Three of these make the fixed halves of a lamp arm's friction joints: two at the wall, one at the elbow. Datum: the joint face, z = 0, on the upright pivot axis.

- A 17 mm round partner turns on the joint face, pressed on with 410 N.
- A hollow pivot screw passes through: 7.96 mm journal, side load up to 440 N. Its 12 mm head sits over two disc springs, 12 mm across and 1.3 mm high together; the head's top is 6 mm from the joint face.
- A 10 mm steel tube joins at right angles, its axis at z = 9.5. Sleeved leads, 4.3 mm across, pass from tube to pivot axis.
- 2 mm stop pins at radius 5.9 stand up to 1.8 mm out of the partner. A single pin must have 320° of travel, 160° to each side of the tube.
- The far end must be open for wiring, then closed by a pressed plug, its knurled shank 12.28 mm across and 3.4 mm long. In two of the three, a nylon bush, also 12.28 mm across, is pressed in first, from z = 6.2 to 12.2; it covers the screw's head and guides the leads.
- Dry room, visible, moved daily for ten years; 90,000 a year.

One shape has to serve as bearing, spring housing and wiring corner. I turn it from C45 bar, 17 mm across and 19 mm long, because the face and bore rub for years and the steel can be brazed to the tube.

A 3.3 mm web lies behind the joint face. Its 8 mm bore gives the journal 0.04 mm of play; 440 N on about 3 mm of length is 18 MPa. Behind the web, a 12.2 mm chamber houses the springs and screw head, gives access to the leads, and takes the bush and the plug.

The stop groove is milled 2.2 mm wide and 2.2 mm deep, which clears the pins and leaves 1.1 mm of web. Its ends allow a single pin 320°.

The tube's port is 10.1 mm, for the braze gap. Its flat seat is 6.5 mm from the axis, just outside the chamber's 6.1 mm radius. This makes the seat shallow, only 2 mm deep at the middle, so the braze must be sound. An 8 mm hole behind it keeps edges away from the leads.

CAD program (FreeCAD, mm):

```python
"""Barrel."""

import FreeCAD as App
import Part
from FreeCAD import Vector
from math import cos, degrees, radians, sin

BARREL_D = 17
BARREL_L = 19
PORT_Z = 9.5
PORT_D = 10.1
SEAT_X = 6.5
CHAMBER_D = 12.2
WEB_T = 3.3
BORE_D = 8
EDGE = 0.3
RELIEF_D = 8
PIN_D = 2
PIN_R = 5.9
GROOVE_W = 2.2
GROOVE_DEEP = 2.2
ELBOW_STOP = 160
GROOVE_HALF = ELBOW_STOP - degrees((GROOVE_W - PIN_D) / 2 / PIN_R)
PORT = Vector(1, 0, 0)  # out of the barrel's side


def knuckle(chamber, seat, relief=RELIEF_D):
    """The barrel's body: the joint face at z = 0, a chamber at the other end, and a seat for a tube."""
    body = Part.makeCylinder(BARREL_D / 2, BARREL_L)
    body = body.cut(Part.makeCylinder(CHAMBER_D / 2, BARREL_L, Vector(0, 0, BARREL_L - chamber)))
    rims = [e for e in body.Edges if round(e.CenterOfMass.z, 6) in (0, BARREL_L)]
    body = body.makeChamfer(EDGE, rims)
    return (
        body
        .cut(Part.makeCylinder(relief / 2, BARREL_D, Vector(0, 0, PORT_Z), PORT))
        .cut(Part.makeCylinder(PORT_D / 2, BARREL_D, Vector(seat, 0, PORT_Z), PORT))
    )


def stop_groove():
    """An arc slot about the z axis, with round ends."""
    half = radians(GROOVE_HALF)
    c, s = cos(half), sin(half)
    inner, outer = PIN_R - GROOVE_W / 2, PIN_R + GROOVE_W / 2
    tip_x = PIN_R * c - GROOVE_W / 2 * s
    tip_y = PIN_R * s + GROOVE_W / 2 * c
    outer_start, outer_end = Vector(outer * c, -outer * s, 0), Vector(outer * c, outer * s, 0)
    inner_start, inner_end = Vector(inner * c, inner * s, 0), Vector(inner * c, -inner * s, 0)
    arcs = [
        Part.Arc(outer_start, Vector(outer, 0, 0), outer_end),
        Part.Arc(outer_end, Vector(tip_x, tip_y, 0), inner_start),
        Part.Arc(inner_start, Vector(inner, 0, 0), inner_end),
        Part.Arc(inner_end, Vector(tip_x, -tip_y, 0), outer_start),
    ]
    wire = Part.Wire([arc.toShape() for arc in arcs])
    return Part.Face(wire).extrude(Vector(0, 0, GROOVE_DEEP))


barrel = (
    knuckle(BARREL_L - WEB_T, SEAT_X)
    .cut(Part.makeCylinder(BORE_D / 2, BARREL_L))
    .cut(Part.makeCone(BORE_D / 2 + EDGE, BORE_D / 2, EDGE))
    .cut(stop_groove())
)

result = barrel
Part.show(result)
```
